- Holds a cable clip in a closed chamber, so that pull on a bundle of robot leads stops there.
- Datum: the axis of a conduit that enters through the chamber's wall; depth counts inward from the wall's inner face.
- Two M5 threads in the wall: 38 mm to the side, 5 and 19 mm above the axis.
- The conduit's nut surrounds the hole, 46 mm across flats and 5 deep. The 40 mm thread that it sits on ends 7 deep.
- The clip is 15 mm wide and must hold the bundle on the conduit's axis. Its seat is 12 mm below the axis, and its M6 screw is 17.5 mm to the side (towards the threads), 20 deep.
- The chamber extends 48 mm to each side and 34 above and below. Its walls are as cast.
- Light pull only; dry. 300 a year.

The threads are beside the nut, but the clip belongs behind it, so the bracket has to step round. It is one laser-cut blank of 4 mm S235 with a single square bend.

A 16 mm wide foot stands on the wall, about 2 mm from the nut's corners and 3 mm from the chamber's side. That side is as cast and can stand over 1 mm further in, so the outer edge keeps to 7 mm from the screws' line, along foot and leg alike. At 9 mm, like the foot's inner edge, it would leave only 1 mm, and the bracket might not go in. The leg folds inward below the lower screw and reaches 29 mm from the wall. Over its last 18 mm it widens towards the conduit, so that part starts 11 mm from the wall, 6 mm behind the nut and 4 mm behind the end of its thread.

The clip's hole lies in this wide part, 20.5 mm across from the wall screws. The leg's upper face is 12 mm below the axis, which brings the bundle into line with the conduit. At this light load, 4 mm is chosen for stiffness.

CAD program (build123d, mm):

```python
"""Chamber bracket. The origin is the lower wall screw, on the wall's inner face: x points down, y across towards the conduit's axis, z into the chamber."""

import math
from typing import NamedTuple
from build123d import *

STOCK = 3  # on machined faces of castings
LEAD = 0.8  # lead-in chamfers
PLAY = 0.04
DRILL_POINT = 140
CLEAR = {3: 3.4, 4: 4.5, 5: 5.5, 6: 6.6, 8: 9, 10: 11, 12: 13.5, 16: 17.5}
COUNTERBORE = {4: 7.6, 5: 10, 6: 11, 8: 14, 10: 17.5, 12: 20}


def polar(radius, angle):
    return radius * math.cos(math.radians(angle)), radius * math.sin(math.radians(angle))


def grid_of(us, vs):
    return tuple((u, v) for u in us for v in vs)


POSTS = (30, 150, 270)
DOWEL, DOWEL_LENGTH = 10, 30
DOWEL_SLOT = (DOWEL + 2, DOWEL + PLAY)  # length, and width within 0.02, for a dowel beside a pilot
CLIP_WALL = 2.5
CLIP_LEG = 8
CHAMBER_CLIP = 19


class Holes(NamedTuple):
    """Drilled holes. Tapped ones have a pitch; `sink` is the depth of a counterbore."""
    name: str
    way: str
    level: float
    spots: tuple
    d: float
    depth: float
    pitch: float = 0
    blind: bool = False
    counterbore: float = 0
    sink: float = 0
    reamed: bool = False
    further: float = 0  # the core hole runs on so far past the thread
    frame: Location = Location()
    point: float = DRILL_POINT

    core = property(lambda h: round(h.d - h.pitch + 0.001, 1) if h.pitch else round(h.d - 0.2, 1) if h.reamed else h.d)
    run_out = property(lambda h: 0 if h.blind or h.further else 2 * h.pitch + 0.5)
    drilled = property(lambda h: h.depth + (h.further or h.blind * (3 * h.pitch + 2 * h.reamed)))


class Sectors(NamedTuple):
    """A milled seat at each angle in POSTS. The cutter's centre swings `half` degrees each way."""
    name: str
    level: float
    centre: tuple
    inner: float
    outer: float
    half: float
    depth: float
    way: str = "+Z"
    radial: bool = True
    corner: float = 10

    middle = property(lambda s: (s.inner + s.outer) / 2)
    spots = property(lambda s: tuple(polar(s.middle, post) for post in POSTS))
    frame = property(lambda s: Pos(*s.centre))


class DowelSlot(NamedTuple):
    """A slot with a lead-in, along a radius of the pilot at `centre`. The pilot centres the mate, and the slot's flanks clock it by its dowel."""
    way: str
    level: float
    centre: tuple
    spots: tuple
    name: str = "dowel slot"
    size: tuple = DOWEL_SLOT
    depth: float = DOWEL_LENGTH / 2 + 1
    radial: bool = True

    frame = property(lambda s: Pos(*s.centre))


def sector(s, gap=0):
    """One seat's outline about its middle, less a gap all round."""
    with BuildSketch() as outline:
        with BuildLine():
            near, far = [CenterArc((-s.middle, 0), radius, -s.half, 2 * s.half, mode=Mode.PRIVATE) for radius in (s.inner + s.corner, s.outer - s.corner)]
            add([near, far])
            Line(near @ 0, far @ 0)
            Line(near @ 1, far @ 1)
        make_face()
    return grown(outline.sketch, s.corner - gap)


def cleared(name, way, level, spots, thread, depth, sink=0):
    return Holes(name, way, level, spots, CLEAR[thread], depth, counterbore=COUNTERBORE[thread] if sink else 0, sink=sink)


def places(feature, sunk=0.0):
    """Where each spot of a feature lies in its piece, with z pointing out of the metal."""
    axis, sign = "XYZ".index(feature.way[1]), 1 if feature.way[0] == "+" else -1
    found = []
    for u, v in feature.spots:
        origin = (u, v)[:axis] + (feature.level - sign * sunk,) + (u, v)[axis:]
        out = (0, 0)[:axis] + (sign,) + (0, 0)[axis:]
        radial = not isinstance(feature, Holes) and feature.radial
        along = (u, v, 0) if radial else (0, 1, 0) if axis == 0 else (1, 0, 0)
        found.append(feature.frame * Plane(origin, along, out).location)
    return found


def revolved(profile, rounds=()):
    """A body about z from (radius, z) corners; rounds: (corner's number, radius)."""
    with BuildPart() as body:
        with BuildSketch(Plane.XZ) as section:
            with BuildLine():
                Polyline(*profile, close=True)
            make_face()
            for corner, radius in rounds:
                fillet(section.vertices().sort_by_distance((*profile[corner], 0))[0], radius)
        revolve(axis=Axis.Z)
    return body.part


def hollow_of(f):
    """The metal that one spot of a feature takes away."""
    if isinstance(f, Holes):
        r, core = f.d / 2, f.core / 2
        wall = [(f.counterbore / 2, STOCK), (f.counterbore / 2, -f.sink), (r, -f.sink)] if f.sink else [(r, STOCK)]
        below = [(core, -f.depth), (core, -f.drilled)] if f.drilled > f.depth else []
        point = f.blind * core / math.tan(math.radians(f.point / 2))
        return revolved([(0, STOCK), *wall, (r, -f.depth), *below, (0, -f.drilled - point)])
    if isinstance(f, Sectors):
        with BuildPart() as seat:
            extrude(sector(f), f.depth, both=True)
        return seat.part
    if isinstance(f, DowelSlot):
        with BuildPart() as slot:
            with BuildSketch(Plane.XY.offset(-LEAD)):
                SlotOverall(*[size + 2 * LEAD for size in f.size])
            extrude(amount=LEAD + STOCK)
            chamfer(slot.edges().group_by(Axis.Z)[0], LEAD)
            extrude(slot.faces().sort_by(Axis.Z)[0], f.depth - LEAD)
        return slot.part
    if isinstance(f.size, tuple):
        with BuildPart() as pocket:
            with BuildSketch(Plane.XY.offset(-f.depth)):
                RectangleRounded(*f.size, f.corner)
            extrude(amount=f.depth + f.over)
        return pocket.part
    r = f.size / 2
    mouth = [(r + LEAD, f.over), (r + LEAD, 0), (r, -LEAD)] if f.fit else [(r, f.over)]
    return revolved([(0, f.over), *mouth, (r, -f.depth), (0, -f.depth)])


def machine(*features):
    """Cuts features from the part that is being built."""
    for feature in features:
        hollow = hollow_of(feature)
        add([hollow.moved(place) for place in places(feature)], mode=Mode.SUBTRACT)


def figure(corners):
    """A polygon from (x, y) or (x, y, radius) corners."""
    with BuildSketch() as outline:
        with BuildLine():
            Polyline(*[c[:2] for c in corners], close=True)
        make_face()
        for x, y, radius in (c for c in corners if len(c) == 3):
            fillet(outline.vertices().sort_by_distance((x, y, 0))[0], radius)
    return outline.sketch.faces()[0]


def grown(outline, by):
    return Face(outline.faces()[0].outer_wire().offset_2d(by))


CHAMBER_AT = (0, 367)
CHAMBER_BRACKET_SCREWS = grid_of((38,), (372, 386))
K_FACTOR = 0.38  # all bends are square, with a radius of one thickness, and lie along y
BRACKET_SHEET = 4


def allowance(t):
    return math.pi / 2 * (1 + K_FACTOR) * t


def setback(t):
    """How far a bend's outside corner lies beyond its line in the flat."""
    return 2 * t - allowance(t) / 2


def folded(flat, t, bends=(), *features):
    """A flat blank, bent along (x, angle) lines."""
    def strip(x0, x1):
        return (flat & Pos((x0 + x1) / 2, 0) * Face.make_rect(abs(x1 - x0), 2000)).faces()

    solids = []
    for way in (1, -1):
        place, start = Location(), 0
        for x, angle in sorted((b for b in bends if b[0] * way > 0), key=lambda b: abs(b[0])):
            begin, end = x - way * allowance(t) / 2, x + way * allowance(t) / 2
            centre = (begin, 0, 2 * t if angle > 0 else -t)
            solids += [Solid.extrude(face, (0, 0, t)).moved(place) for face in strip(start, begin)]
            for span in (face.bounding_box() for face in strip(begin + 0.1 * way, end - 0.1 * way)):
                edge = Face.make_rect(span.size.Y, t, Plane((begin, span.center().Y, t / 2), (0, 1, 0), (1, 0, 0)))
                solids.append(Solid.revolve(edge, 90, Axis(centre, (0, -way * angle, 0))).moved(place))
            place, start = place * Pos(centre) * Rot(0, -way * angle, 0) * Pos(-end, 0, -centre[2]), end
        solids += [Solid.extrude(face, (0, 0, t)).moved(place) for face in strip(start, way * 1000)]
    with BuildPart() as piece:
        add(solids)
        machine(*features)
    return piece.part


CHAMBER_BRACKET, CHAMBER_BRACKET_AT = (29, 18), CHAMBER_BRACKET_SCREWS[0]
CHAMBER_BRACKET_DROP = CHAMBER_BRACKET_AT[1] - CHAMBER_AT[1] + CHAMBER_CLIP / 2 + CLIP_WALL + BRACKET_SHEET
CHAMBER_BRACKET_BENDS = [(CHAMBER_BRACKET_DROP - setback(BRACKET_SHEET), 90)]
CHAMBER_BRACKET_HOLES = [cleared("screws", "+Z", BRACKET_SHEET, tuple((CHAMBER_BRACKET_AT[1] - z, 0) for _, z in CHAMBER_BRACKET_SCREWS), 5, BRACKET_SHEET),
                         cleared("clip screw", "-X", CHAMBER_BRACKET_DROP - BRACKET_SHEET, ((CHAMBER_BRACKET_AT[0] - CHAMBER_CLIP / 2 - CLIP_LEG, 20),), 6, BRACKET_SHEET)]


def chamber_bracket_flat():
    """Its leg reaches sideways, behind the conduit's nut."""
    (length, width), top = CHAMBER_BRACKET, CHAMBER_BRACKET_HOLES[0].spots[1][0] - 7
    end, reach = CHAMBER_BRACKET_BENDS[0][0] - setback(BRACKET_SHEET) + length, CHAMBER_BRACKET_HOLES[1].spots[0][0] + width / 2
    outer = 2 - width / 2  # 3 from the chamber's side, which is left as cast
    with BuildSketch() as flat:
        add(figure([(top, outer, 3), (end, outer, 3), (end, reach, 3), (end - width, reach, 3), (end - width, width / 2, 2), (top, width / 2, 3)]))
    return flat.sketch


result = folded(chamber_bracket_flat(), BRACKET_SHEET, CHAMBER_BRACKET_BENDS, *CHAMBER_BRACKET_HOLES)
```
